In a mopping robot, a small actuator tips the cleaning head by shifting the rear pivot of two links. This part is that pivot.
- Actuator rod: in the middle, 7 mm wide, bore 5.05 mm.
- Chassis walls: 41.3 to 44.5 mm either side of the middle, each with a level slot 5.2 mm high. The pivot slides 11 mm in them.
- Links: 45 to 50 mm either side, holes 5.2 mm. They swing about 40° and must not wander off.
- Free width: 53.5 mm either side.
- Load: up to 95 N from the rod, along the slots, shared by both links, when the robot drives into a step.
- Splashed with dirty water and cleaner; never oiled.
- It goes in from one side, and must come out again for repair.
- 30,000 a year.

The rod pushes in the middle and the links push back 47.5 mm to either side, so this is a beam as much as a pivot. At 5 mm diameter, 95 N gives 47.5 × 47.5 = 2,260 N mm and 184 MPa. Soft stainless 304 yields at about 200 MPa, so the margin is thin; drawn wire is stronger. It also resists the dirty water without oil.

One straight pin through everything makes both links move together. A head 8 mm across and 1.5 mm thick stops it on one side. On the other, a groove 4 mm across takes a standard DIN 6799 clip, which a screwdriver removes. Between head and groove there are 100.6 mm for links that measure 100 mm over their outer faces, so nothing binds. The end is chamfered 0.4 mm to find the five holes in a row.

Heading from wire forms the head without turning away a bar of 8 mm; the groove is a second step.

The model, in build123d:

```python
"""Tilt shaft, drawn upright: its head bears at z = 0, and the middle between the links lies at z = -50.3."""

from build123d import *

NECK_HALF = 50
PIN_D = 5
PIN_HEAD_Y = NECK_HALF + 0.3
SHAFT_GRIP = 2 * PIN_HEAD_Y


def poly(*corners):
    """A polygon; a third number rounds that corner."""
    if sum(a[0] * b[1] - b[0] * a[1] for a, b in zip(corners, corners[1:] + corners[:1])) < 0:
        corners = corners[::-1]
    with BuildSketch() as sketch:
        Polygon(*[c[:2] for c in corners], align=None)
        for corner in corners:
            if len(corner) > 2:
                fillet(sketch.vertices().sort_by_distance(corner[:2])[0], corner[2])
    return sketch.sketch


def plane(axis, at):
    """Sketches across x are in (y, z), across y in (x, z), across z in (x, y)."""
    return {"x": Plane.YZ.offset(at), "y": Plane.XZ.offset(-at), "z": Plane.XY.offset(at)}[axis]


def turned(axis, *profile, centre=(0, 0), mode=Mode.ADD):
    """A profile of (radius, level) revolved about a line along the axis."""
    base = plane(axis, 0)
    origin, way = base.from_local_coords(centre), Vector(*[axis == a for a in "xyz"])
    section = poly(*profile).face().moved(Plane(origin, x_dir=base.x_dir, z_dir=base.x_dir.cross(way)).location)
    revolve(section, Axis(origin, way), mode=mode)


grip = SHAFT_GRIP

r, end = PIN_D / 2, -grip - 2.25
with BuildPart() as pin:
    turned("z", (0, 1.5), (4, 1.5, 0.4), (4, 0), (r, 0), (r, -grip), (2, -grip), (2, -grip - 0.75), (r, -grip - 0.75), (r, end + 0.4), (r - 0.4, end), (0, end))

result = pin.part
```
